A hollow plastic tank hangs under a drone from four M6 bolts, put in from below. At each bolt the tank has a ledge 25.5 mm thick with a 10.5 mm hole through it, and a flat aluminium foot rests on top. Tightened directly, the bolt would crush the 3 mm walls, and the joint would go slack. Give me the piece that goes between bolt and tank. The underside of the ledge, your datum, lies in a recess 28 mm wide. Moulding shrinkage scatters the holes by some tenths of a millimetre. Each place carries up to 100 N downward when the drone climbs at full thrust. Spray gets in everywhere. The yearly number is 1,200.

The bolt's clamp force has to bypass the plastic, so a metal tube runs from the bolt head to the foot above. It is 25.5 mm long above its flange, the same as the ledge, so tightening squeezes the tube and not the tank. If a ledge comes out thinner, the tank has that much play; I accept this.

The tube is 9 mm outside with a 6.6 mm bore. At 4 kN of bolt tension it sees 4,000 / 29.4 = 136 MPa, within the range of 6061. In the 10.5 mm hole it has 0.75 mm to spare all round for the scatter.

The tank rests on a flange 18.5 mm across and 2 mm thick, which fits the recess. Over the ring outside the hole, 100 / 182 = 0.55 MPa presses on the plastic.

It is turned from bar, with a small bevel at the top to lead it in, and anodised.

CAD program (CadQuery, mm):

```python
"""Tank sleeve."""

import cadquery as cq

PIN_EDGE = 0.3
LEDGE_Z = 208.5
LEDGE_UNDER = 183
SLEEVE_D = 9
SLEEVE_BORE = 6.6
SLEEVE_FLANGE_D = 18.5
SLEEVE_FLANGE_T = 2
SLEEVE_L = LEDGE_Z - LEDGE_UNDER

result = (
    cq.Workplane("XY")
    .circle(SLEEVE_D / 2)
    .extrude(SLEEVE_L)
    .faces(">Z")
    .chamfer(PIN_EDGE)
    .union(cq.Workplane("XY").circle(SLEEVE_FLANGE_D / 2).extrude(-SLEEVE_FLANGE_T))
    .faces(">Z")
    .workplane(origin=(0, 0, 0))
    .hole(SLEEVE_BORE)
)
```
